- A camera stands on top of a long lens tube, which is held by one clamp, 76 mm below the camera. This part ties the camera to the slide plate below, so that a knock doesn't turn or tilt it.
- Datum: the slide plate's upper face, and the lens axis; x right, y rear.
- Slide plate: 6.35 mm thick, reaching to x 55. M3 × 12 countersunk screws can come up through it.
- Camera: its side bracket ends at x 34 and takes an M6 screw along x, at y −6. The screw is 131 mm above the plate, and may lie 15 mm higher or lower, depending on how the tube is set.
- The bracket's corners sweep a radius of 39.5 mm as the camera is screwed on.
- Load: 10 N by hand at the camera, from any side.
- 20 needed yearly.

A flat upright bar does this job, with a slot instead of a hole because the camera's height varies. The slot is 6.6 mm wide and 54 mm long, centred 136 mm up. The M6 screw can sit anywhere from 112 to 160 mm, which covers the range asked for.

The inner face stands at x 40.5, so the bracket's corners pass with 1 mm to spare. That leaves a gap of 6.5 mm to the bracket's end. A separate spacer, 12 mm across and 6.5 mm long, fills it round the M6 screw; without it, tightening the screw would bend the bar and pull the camera over.

The section is 6.35 × 25.4 mm. Under 10 N at 131 mm it bends 0.01 mm fore and aft, but 0.20 mm sideways, across its thin side. I accept that, since it springs back and the lens tube helps in that direction.

Two M3 threads in the foot, 14 mm apart, take screws from under the plate. About 5.6 mm of each screw arrives, in 7 mm of thread. The bar is milled from 6061, is 183 mm high and stays bright. A 3.4 mm hole lies above the slot.

The part in CadQuery (millimetres):

```python
"""Steady bar. The origin is the middle of its foot: x 43.7, y -6 from the lens axis, on the slide plate's upper face."""

import cadquery as cq

PITCH = {2: 0.4, 2.5: 0.45, 3: 0.5, 4: 0.7, 5: 0.8, 6: 1, 8: 1.25}
CORE = {2: 1.6, 2.5: 2.05, 3: 2.5, 4: 3.3, 5: 4.2, 6: 5, 8: 6.8}
CLEAR = {2: 2.4, 2.5: 2.9, 3: 3.4, 4: 4.5, 5: 5.5, 6: 6.6, 8: 9}
QUARTER = 6.35
BAR_W = 25.4
BAR_H = 183
BAR_SCREWS = (-7, 7)
BAR_SLOT, BAR_HOLE_Z = (136, 54), 173  # the slot's middle and length


def tapped(m, depth):
    """A blind thread, with its core hole three pitches deeper."""
    core_depth = depth + 3 * PITCH[m]
    return (
        cq.Workplane("XZ")
        .polyline(
            [
                (0, 0),
                (m / 2, 0),
                (m / 2, depth),
                (CORE[m] / 2, depth),
                (CORE[m] / 2, core_depth),
                (0, core_depth + 0.3 * CORE[m]),
            ]
        )
        .close()
        .revolve(360, (0, 0), (0, 1))
    )


openings = (
    cq.Workplane("YZ")
    .pushPoints([(0, BAR_SLOT[0])])
    .slot2D(BAR_SLOT[1], CLEAR[6], 90)
    .extrude(QUARTER, both=True)
    .pushPoints([(0, BAR_HOLE_Z)])
    .circle(CLEAR[3] / 2)
    .extrude(QUARTER, both=True)
)

bar = cq.Workplane("XY").box(QUARTER, BAR_W, BAR_H, centered=(True, True, False)).cut(openings)
for y in BAR_SCREWS:
    bar = bar.cut(tapped(3, 7).translate((0, y, 0)))

result = bar
```
